At the centre of a hydraulic coupler, this part holds a fixed valve stem, guides a sliding valve sleeve and passes 100 L/min at 350 bar. Distances run rearward from its seat, a 26 to 28.7 mm ring with a 1.5 mm deep register, against which a rear body clamps it; that body's 24 mm bore ends at 35 mm, must be sealed, and has an oil hole at 28.9 mm to be fed. The valve sleeve, 15.45 mm outside, must be sealed; its rear end moves from 4.7 to 13.7 mm, and its 16.8 mm hub must stop 2 mm ahead of the seat, where a 17.4 by 20.6 mm spring also bears, while a 22.2 by 24.8 mm spring bears level with the seat. The stem has a 12.5 mm collar seating at 19 mm, a 10.45 mm pilot 3 mm long and an M10 x 1 thread to 34 mm; it pulls forward with 6.6 kN, part of a total 15.8 kN. Make 20,000 a year.

Pressure pushes the guide forward onto its seat, so a 2.5 mm flange carries the 15.8 kN. It bears on about 87 mm², so the oil's thrust gives 182 MPa, well within 42CrMo4. The flange is 28.65 mm across and centres in the register. A 21.4 mm nose stands 2 mm ahead of it, to stop the valve hub and seat the inner spring.

Oil leaves the 15.5 mm valve bore through a 21 mm internal groove and eight 4 mm ports, together 100 mm². Drilled from the rear on a 16.6 mm circle, they leave 1.05 mm of metal to the stem's pilot bore and 1.2 mm to the outside.

An inner groove seals the valve sleeve and an outer one the rear body, each 3.6 mm wide for a 1.8 mm O-ring and a backup ring. Behind the outer seal the guide drops to 23 mm, so oil reaches the cross hole.

It is turned and tapped from bar, with the ports drilled in a jig, then blackened.

CAD program (CadQuery, mm):

```python
"""Valve guide. Z runs rearward from the front of the nose, so the seat is at z = 2."""

import cadquery as cq

FIT, PLAY = 0.05, 0.2  # off the flange's and body's outside diameters, off the plenum's width
EDGE = 0.3
LEAD_L = 1.1
VALVE_D = 15.5
SMALL_DEPTH = 1.5
SMALL_W = 2.4
SMALL_BACKUP_W = 1.2
REGISTER_D = 28.7
GUIDE_L, GUIDE_D, GUIDE_DEPTH, NOSE_D, NOSE_L = 36, 24, 21, 21.4, 2
GUIDE_FLANGE_W, PLENUM_D, PLENUM_W = 2.5, 21, 4
GUIDE_LAND_TO, GUIDE_END_D = 22, 23  # oil passes round the end to the rear body's oil hole
PORTS, PORT_D, PORT_CIRCLE = 8, 4, 16.6
STEM_PILOT_D, STEM_PILOT_L = 10.5, 3  # centres the stem in the guide
STEM_THREAD, STEM_PITCH = 10, 1  # M10 x 1, tightened to 20 Nm
GUIDE_THREAD_Z = GUIDE_DEPTH + STEM_PILOT_L + STEM_PITCH / 2
GUIDE_GLAND = (VALVE_D + 2 * SMALL_DEPTH, 1.5, SMALL_BACKUP_W + SMALL_W)
JOINT_GLAND = (GUIDE_D - 2 * SMALL_DEPTH, 11.8, SMALL_BACKUP_W + SMALL_W)
PLENUM = (PLENUM_D, GUIDE_DEPTH - PLENUM_W, PLENUM_W - PLAY)  # ends short of the stem's seat


def half_section(outside, inside):
    """Sketches the metal between two outlines."""
    corners = outside + inside[::-1]
    return cq.Workplane("XZ").polyline([(d / 2, z) for d, z in corners]).close()


def groove_ring(groove, from_d):
    """Makes the ring that a groove takes out, from the diameter from_d down or up to its floor."""
    floor_d, z, width = groove
    return cq.Workplane("XY", origin=(0, 0, z)).circle(max(floor_d, from_d) / 2).circle(min(floor_d, from_d) / 2).extrude(width)


GUIDE_NOSE = [
    (NOSE_D - 2 * EDGE, 0), (NOSE_D, EDGE), (NOSE_D, NOSE_L),
    (REGISTER_D - FIT - 2 * EDGE, NOSE_L), (REGISTER_D - FIT, NOSE_L + EDGE)]
GUIDE_TAIL = [
    (REGISTER_D - FIT, NOSE_L + GUIDE_FLANGE_W), (GUIDE_D - FIT, NOSE_L + GUIDE_FLANGE_W), (GUIDE_D - FIT, GUIDE_LAND_TO),
    (GUIDE_END_D, GUIDE_LAND_TO + LEAD_L), (GUIDE_END_D, GUIDE_L - EDGE), (GUIDE_END_D - 2 * EDGE, GUIDE_L)]
GUIDE_BORE = [
    (VALVE_D, 0), (VALVE_D, GUIDE_DEPTH), (STEM_PILOT_D + 2 * EDGE, GUIDE_DEPTH),
    (STEM_PILOT_D, GUIDE_DEPTH + EDGE), (STEM_PILOT_D, GUIDE_THREAD_Z)]

ports = (
    cq.Workplane("XY", origin=(0, 0, GUIDE_L))
    .polarArray(PORT_CIRCLE / 2, 0, 360, PORTS)
    .circle(PORT_D / 2)
    .extrude(-(GUIDE_L - GUIDE_DEPTH + PLENUM_W / 2))
)

guide = (
    half_section(GUIDE_NOSE + GUIDE_TAIL, GUIDE_BORE + [(STEM_THREAD, GUIDE_THREAD_Z), (STEM_THREAD, GUIDE_L)])
    .revolve(360, (0, 0, 0), (0, 1, 0))
    .cut(groove_ring(GUIDE_GLAND, VALVE_D))
    .cut(groove_ring(PLENUM, VALVE_D))
    .cut(groove_ring(JOINT_GLAND, GUIDE_D))
    .cut(ports)
)

result = guide
```
